A micro servo tilts a toy's camera pod through one pair of gears. This is the gear on the pod.

- Datum: the end face of the pod's trunnion, on the tilt axis, z outward, x the way the lens looks when the pod is level.
- The trunnion is 5.5 mm across, with a 2.8 mm square socket 3 mm deep, open to the pod's inside. The pod's two halves close round whatever sits in it.
- The servo's nylon pinion has 24 teeth of module 0.5 and 20 deg pressure angle. It runs from z 0.3 to 2.8, and its axis is parallel, 14 mm away toward -x.
- 120 deg of servo must give 90 deg of pod, from level to straight down: anticlockwise, seen from outside.
- Servo torque: 9 mN m working, 20 mN m stalled.
- A fixed wall stands at z 4.4. Nothing else keeps the gear from sliding out.
- It should run without grease.

The ratio is 120/90 = 4/3, so the wheel has the pitch of 32 teeth, and (24 + 32) x 0.5/2 gives the 14 mm between the axes.

Only 90 deg is used, so it is a sector. Eight teeth roll past the pinion; I give it 13, which leaves at least a tooth and a half spare at each end. It is moulded in acetal, which runs dry against nylon.

A square stub, 2.8 mm wide and 2.8 mm long, carries the torque into the pod. At stall that is 20 x 4/3 = 27 mN m, about 6 MPa of shear in the stub.

The hub ends in a 3 mm nose at z 3.8. The wall is 0.6 mm beyond it, so the stub can't leave its socket and no screw is needed. A 1.2 mm bore cores out the hub.

The part in CadQuery (millimetres):

```python
"""Tilt wheel."""

import math
import cadquery as cq

TRUNNION_D = 5.5
TRUNNION_END = 12
KEY = 2.8
GEAR_MODULE = 0.5
WHEEL_TEETH = 32
SECTOR_TEETH = 13
BACKLASH = 0.06
GEAR_Y, GEAR_W = 12.3, 2.5


def polar(r, degrees):
    return r * math.cos(math.radians(degrees)), r * math.sin(math.radians(degrees))


def gear_sector(teeth, count):
    """Involute teeth of 20 degrees, the middle one on +x."""
    pitch = GEAR_MODULE * teeth / 2
    base, root, tip = pitch * math.cos(math.radians(20)), pitch - 1.25 * GEAR_MODULE, pitch + GEAR_MODULE

    def involute(r):
        return math.sqrt(max(r * r / base ** 2 - 1, 0)) - math.acos(min(base / r, 1))

    def half(r):
        return math.degrees(math.pi / 2 / teeth - BACKLASH / 2 / pitch + involute(pitch) - involute(r))

    radii = (root, base, pitch, (pitch + tip) / 2, tip)
    profile = cq.Workplane("XY").moveTo(-1, 0)
    for k in range(count):
        a = 360 / teeth * (k - count // 2)
        rise = [polar(r, a - half(r)) for r in radii]
        fall = [polar(r, a + half(r)) for r in radii]
        profile = (
            profile.lineTo(*rise[0])
            .lineTo(*rise[1])
            .spline(rise[2:], includeCurrent=True)
            .lineTo(*fall[-1])
            .spline(fall[3:0:-1], includeCurrent=True)
            .lineTo(*fall[0])
        )
    return profile.close()


SECTOR_TURN = 4 * 360 / WHEEL_TEETH + 180 / WHEEL_TEETH  # from the gap that meets the pinion to the sector's middle


def make_tilt_wheel():
    """A sector with a square stub, which the camera's halves hold between them.
    Origin: on the tilt axis, at the teeth's inner face, 0.3 outside the trunnion's end; the brief's z is 0.3 more."""
    end = TRUNNION_END - GEAR_Y
    sector = (
        gear_sector(WHEEL_TEETH, SECTOR_TEETH)
        .extrude(GEAR_W)
        .rotate((0, 0, 0), (0, 0, 1), 180 - SECTOR_TURN)
    )
    hub = cq.Workplane("XY", origin=(0, 0, end)).circle((TRUNNION_D - 0.5) / 2).extrude(GEAR_W - end)
    boss = cq.Workplane("XY", origin=(0, 0, GEAR_W)).circle(3 / 2).extrude(1)
    stub = cq.Workplane("XY", origin=(0, 0, end)).rect(KEY, KEY).extrude(-2.8)
    bore = cq.Workplane("XY", origin=(0, 0, -2)).circle(1.2 / 2).extrude(GEAR_W + 1 + 2)
    return sector.union(hub).union(boss).union(stub).cut(bore)


result = make_tilt_wheel()
```
